- This is the wearing face of a fixed contact in a transformer's tap changer. A silver-plated blade slides across it under oil, and no arc is broken.
- Duty: 125 A, 87 N of contact force, 44 N of sideways drag, and a target of 500,000 passes. Up to 0.5 mm may wear away.
- The blade has a bevelled edge and lifts the contact by 0.5 mm as it enters.
- Datum: the floor of a seat in a copper bar, and the axis of a 4 mm through hole in it, chamfered 0.3 mm.
- The seat is flat to 13.6 mm across, and its rim curves up beyond. The copper is 5.85 mm thick below it and stops short of the seat's full circle at the tip and on both sides.
- The contact face lies 3.5 mm above the floor.
- Current must pass into the bar over as much of the seat as possible.
- Yearly need: 200.

Plating would be wiped off long before 500,000 passes, so the piece is solid. Fine silver conducts best, and with no arc it needs no tungsten. At 13.6 mm across it fills the flat seat and spreads the wear; general data still give 0.06 to 1 mm, so life needs a test.

Brazing carries current over most of the backed area. A land 6 mm across and 0.05 mm high holds the gap for the filler, and a 3.9 mm spigot centres the piece within 0.05 mm. The spigot is 2 mm long, so filler reaching its end can be seen through the hole.

Both rims are R0.6: the upper is taller than the blade's 0.5 mm lift, and the lower leaves no sharp edge where the copper stops short.

It is turned from 14 mm rod in one chucking, spigot outward, so that spigot, land and back run true. The face keeps 0.3 mm spare and is milled to 3.5 mm after brazing. Only then is the upper rim rounded, with a corner-rounding cutter: turned on the spare face, it would be milled down to 0.3 mm high, less than the blade's lift, with an edge on top.

CAD program (CadQuery, mm):

```python
"""Button. Its land on z = 0."""

import cadquery as cq

BUTTON_D = 13.6
BUTTON_RISE = 3  # contact face above the bar
RIM_R = 0.6  # round the face, and round the foot where it overhangs the bar
SEAT_DEPTH = 0.5
BRAZE_GAP = 0.05  # under the back and round the spigot
SOCKET_D = 4
SPIGOT_L, SPIGOT_CHAMFER = 2, 0.2
LAND_D = 6
SPIGOT_D = SOCKET_D - 2 * BRAZE_GAP
BUTTON_H = BUTTON_RISE + SEAT_DEPTH

button = (
    cq.Workplane("XY", origin=(0, 0, BRAZE_GAP))
    .circle(BUTTON_D / 2)
    .extrude(BUTTON_H - BRAZE_GAP)
    .edges("%CIRCLE")
    .fillet(RIM_R)
)
land = cq.Workplane("XY").circle(LAND_D / 2).extrude(BRAZE_GAP)
spigot = (
    cq.Workplane("XY")
    .circle(SPIGOT_D / 2)
    .extrude(-SPIGOT_L)
    .faces("<Z")
    .edges()
    .chamfer(SPIGOT_CHAMFER)
)

result = button.union(land).union(spigot)
```
